A control board has to be carried upright on the back of a robot's square mast, inside its body.

Requirements, from the board's centre, x across and y up:
- Board 130 × 110 mm, on four M3 standoffs at (±60, ±50), each with a 6 mm threaded stud.
- Mast face 40 mm wide, centred on x = 0, with pilot holes for 4.2 mm tapping screws at (0, ±35).
- Plugs along the board's edges are pushed in and pulled out by hand, so the corners must not give.
- The standoffs are fitted from the front, with no access behind.
- Dry indoor space; 20 a year.

The board is more than three times as wide as the mast, so the plate has to reach out 60 mm to each side and stay firm when a plug is pushed home. A flat 3 mm aluminium sheet does this, and a laser cuts it in one pass.

It measures 134 × 114 mm, 2 mm beyond the board on every side, so the plate's edge takes a knock first. The four corner holes are tapped M3. Three millimetres gives six turns of thread, and the standoffs screw in from the front without nuts.

Two 36 × 80 mm windows take out about 45 g. What remains is a frame, 13 mm wide at the sides and 17 mm at top and bottom, round a 36 mm centre strip. That strip lies against the mast and holds both 4.5 mm screw holes.

The model, in CadQuery:

```python
"""Board plate."""

import cadquery as cq

CLEAR = {3: 3.4, 4: 4.5, 5: 5.5, 6: 6.6, 8: 9}
THIN = 3
CHEST_BOARD = (130, 110)
BOARD_EDGE = 5
PLATE_SCREWS = (-35, 35)


def four(x, y, about=0):
    return [(i * x, about + k * y) for i in (1, -1) for k in (1, -1)]


def board_holes(size):
    return four(size[0] / 2 - BOARD_EDGE, size[1] / 2 - BOARD_EDGE)


windows = (
    cq.Workplane("XY")
    .pushPoints([(-36, 0), (36, 0)])
    .rect(36, 80)
    .extrude(THIN)
    .edges("|Z")
    .fillet(8)
)

plate = (
    cq.Workplane("XY")
    .rect(CHEST_BOARD[0] + 4, CHEST_BOARD[1] + 4)
    .extrude(THIN)
    .edges("|Z")
    .fillet(6)
    .cut(windows)
    .faces(">Z")
    .workplane(origin=(0, 0, 0))
    .pushPoints([(0, y) for y in PLATE_SCREWS])
    .hole(CLEAR[4])
    .faces(">Z")
    .workplane(origin=(0, 0, 0))
    .pushPoints(board_holes(CHEST_BOARD))
    .hole(3)
)

result = plate
```
